Design the fork that joins the lower end of an electric leg to its universal joint. Measure from the joint's centre, with z up the leg.

- The fork holds two pressed needle cups of 30 mm on one axis. They lie between 38.5 and 56 mm from the centre on each side, and 1.2 mm circlips keep them in.
- The cross between the cups is 74 mm across its arms.
- The leg's end plate is flat, at z = 96. Four M8 screws come through it at ±28 mm along the cup axis and ±14 mm across, and reach 13 mm beyond its face.
- The mating clevis has ears with a 26 mm radius about the centre, standing 38 to 60 mm out on the other axis. The fork swings 32° each way over them.
- Load: 9 kN, push or pull.
- Indoor use; 180 a year.

The two cups must stay in line under load, so I choose C45, three times as stiff as aluminium, milled from a block. Both cup seats are bored in line. The part is tumbled and nickel-plated.

The swing sets the depth of the fork. Its floor lies 52 mm from the centre and the body is 52 mm wide. At 32° the floor's corner is still 52 cos 32° − 26 sin 32° = 30 mm up, 4 mm above the clevis's ears.

The ears run from 38 to 60 mm, which leaves room for a circlip groove outside each cup. With 11 mm of steel round the seat and its outer edges rounded, each ear has about 440 mm² in tension: 4.5 kN gives 10 MPa. Inside corners have an 11 mm radius. The base is 44 mm thick and takes M8 threads 16 mm deep.

CAD program (FreeCAD, mm):

```python
"""Foot yoke."""

import math

import FreeCAD as App
import Part
from FreeCAD import Vector

PITCH = {3: 0.5, 4: 0.7, 5: 0.8, 6: 1, 8: 1.25, 10: 1.5, 12: 1.75, 16: 2}
TAP_DRILL = {3: 2.5, 4: 3.3, 5: 4.2, 6: 5, 8: 6.8, 10: 8.5, 12: 10.2, 16: 14}
DRILL_POINT = 140
M8_DEEP = 16
FORK_IN, FORK_OUT, EAR_R = 38, 60, 26
CUP_D = 30
CUP_OUT = 56
CLIP_GROOVE = 31.4
CLIP_SLOT = 1.3
FORK_DEPTH = 52
FORK_ROOT = 11
YOKE_ROUND = 10
YOKE_BOLTS = [(x, y) for x in (-14, 14) for y in (-28, 28)]
COVER_Z = 96


def turned(*points):
    """Half section through (diameter, z), anticlockwise."""
    corners = [Vector(d / 2, 0, z) for d, z in points]
    return Part.Face(Part.makePolygon(corners + corners[:1]))


def point_of(d):
    return d / 2 / math.tan(math.radians(DRILL_POINT / 2))


def tap_drill_depth(d, depth):
    return depth + 3 * PITCH[d]


def tapped(d, depth):
    """A blind tapped hole down from z = 0, with the tap drill's run-on."""
    core, end = TAP_DRILL[d], -tap_drill_depth(d, depth)
    section = turned((0, end - point_of(core)), (core, end), (core, -depth), (d, -depth), (d, 0), (0, 0))
    return section.revolve(Vector(0, 0, 0), Vector(0, 0, 1), 360)


def cup_seats():
    """The two needle cup bores of a fork along z, with their circlip grooves and lead-ins."""
    half = [(CUP_D, CUP_OUT), (CLIP_GROOVE, CUP_OUT), (CLIP_GROOVE, CUP_OUT + CLIP_SLOT), (CUP_D, CUP_OUT + CLIP_SLOT), (CUP_D, FORK_OUT - 0.5), (CUP_D + 1, FORK_OUT), (0, FORK_OUT)]
    section = turned(*[(d, -z) for d, z in half[::-1]], *half)
    return section.revolve(Vector(0, 0, 0), Vector(0, 0, 1), 360)


def yoke_side(height):
    y = -FORK_OUT
    left, right = Vector(-EAR_R, y, 0), Vector(EAR_R, y, 0)
    top_left, top_right = Vector(-EAR_R, y, height), Vector(EAR_R, y, height)
    return Part.Face(Part.Wire([
        Part.Arc(left, Vector(0, y, -EAR_R), right).toShape(),
        Part.LineSegment(right, top_right).toShape(),
        Part.LineSegment(top_right, top_left).toShape(),
        Part.LineSegment(top_left, left).toShape(),
    ]))


def fork_gap():
    """The gap between the ears, with its rounded root."""
    gap = Part.makeBox(2 * EAR_R + 2, 2 * FORK_IN, 2 * FORK_DEPTH, Vector(-EAR_R - 1, -FORK_IN, -FORK_DEPTH))
    root = [e for e in gap.Edges
            if abs(e.CenterOfMass.z - FORK_DEPTH) < 0.01 and abs(abs(e.CenterOfMass.y) - FORK_IN) < 0.01]
    return gap.makeFillet(FORK_ROOT, root)


def fork(height):
    """A yoke's fork: pins along y, base at z = height."""
    body = yoke_side(height).extrude(Vector(0, 2 * FORK_OUT, 0))
    rim = [e for e in body.Edges
           if abs(abs(e.CenterOfMass.y) - FORK_OUT) < 0.01 and e.CenterOfMass.z < height - 1]
    body = body.makeFillet(YOKE_ROUND, rim)
    body = body.cut(fork_gap())
    return body.cut(cup_seats().rotated(Vector(0, 0, 0), Vector(1, 0, 0), -90))


yoke = fork(COVER_Z)
bolt_hole = tapped(8, M8_DEEP)
for x, y in YOKE_BOLTS:
    yoke = yoke.cut(bolt_hole.translated(Vector(x, y, COVER_Z)))

result = yoke.removeSplitter()
Part.show(result)
```
